- Forms one side of a toy gorilla's jaw, and is a general brick in the same kit.
- It hangs under a plate. Datum: the plate's underside and the inner edge of the jaw piece. Two stud grips lie 4 and 12 mm out from that edge, for 4.85 mm studs.
- Next to the inner edge stands a brick 9.6 mm high, and the jaw should end level with it.
- Seen from the front, the jaw narrows from two studs' width at the plate to one at the bottom.
- In other models it stands on a single 4.85 mm stud and carries bricks on both of its own. A 3.2 mm bar should press into those.
- No load from the walk, only a child's fingers pressing it on and pulling it off. No sharp edges.
- 120,000 a year, for indoor use.

The jaw has to grip two studs' places above and one stud below, so this is a two-stud brick whose outer half is cut away underneath. It is 15.6 mm long at the top, 7.8 mm wide at the foot and 9.6 mm high, in moulded ABS.

The underside rises at about 45° and stops 1.7 mm short of the top. That leaves an upright edge in place of a sharp one. The mould's parting line climbs this overhang.

Under the inner stud is a 4.8 mm square room that grips a 4.85 mm stud. The overhang can't be hollowed from below without spoiling the sloping face. It is cored from above instead, by a 3.1 mm bore through the outer stud that stops about 1.2 mm, measured square, from the slope. This thins the thickest lump of plastic. Both studs have the 3.1 mm bore, so either takes the bar.

The part in CadQuery (millimetres):

```python
"""Inverted slope. Stands on one stud and leans out to two; the overhang is cored from above through its stud.
x runs outward from midway between the two studs, z up from the foot: the plate's underside is at z = 9.6, the inner edge at x = -8, less 0.1 of play."""

import cadquery as cq

PITCH = 8.0
PLAY = 0.1                  # off each side of a brick
BRICK = 9.6
STUD_D = 4.85               # common brick system: 0.05 tight in its grip, for moulds that hold 0.02
STUD_H = 1.7
STUD_BORE = 3.1             # presses on a post or bar of the common brick system; at 3.2 its wall would not fill
GRIP_D = 4.8
GRIP_H = 1.8                # the grip has no draft
WALL = 1.2
LIP = 1.7                   # the upright edge above the slope; the bore's end stands as far above the slope
DRAFT = 0.6                 # degrees
EDGE = 0.15                 # break on the studs


def length(studs):
    return studs * PITCH - 2 * PLAY


end = length(2) / 2
outline = (
    cq.Workplane("XZ")
    .polyline([(-end, 0), (-PLAY, 0), (end, BRICK - LIP), (end, BRICK), (-end, BRICK)])
    .close()
    .extrude(PITCH, both=True)
)

# The drafted block that a brick is cut from.
blank = cq.Workplane("XY").rect(length(2), length(1)).extrude(BRICK, taper=DRAFT)

# The room under a brick: straight in the grip, drafted above it.
grip = cq.Workplane("XY", origin=(-PITCH / 2, 0, 0)).rect(GRIP_D, GRIP_D).extrude(GRIP_H)
room = (
    cq.Workplane("XY", origin=(-PITCH / 2, 0, GRIP_H))
    .rect(GRIP_D, GRIP_D)
    .extrude(BRICK - WALL - GRIP_H, taper=DRAFT)
)
underside = grip.union(room)

studs = (
    cq.Workplane("XY", origin=(0, 0, BRICK))
    .pushPoints([(-PITCH / 2, 0), (PITCH / 2, 0)])
    .circle(STUD_D / 2)
    .extrude(STUD_H)
    .faces(">Z")
    .edges()
    .chamfer(EDGE)
)

bore = cq.Workplane("XY", origin=(-PITCH / 2, 0, BRICK)).circle(STUD_BORE / 2).extrude(STUD_H)
pocket = (
    cq.Workplane("XY", origin=(PITCH / 2, 0, 0))
    .circle(STUD_BORE / 2)
    .extrude(BRICK + STUD_H)
    .intersect(outline.translate((0, 0, LIP)))
)

result = blank.intersect(outline).cut(underside).union(studs).cut(bore).cut(pocket)
```
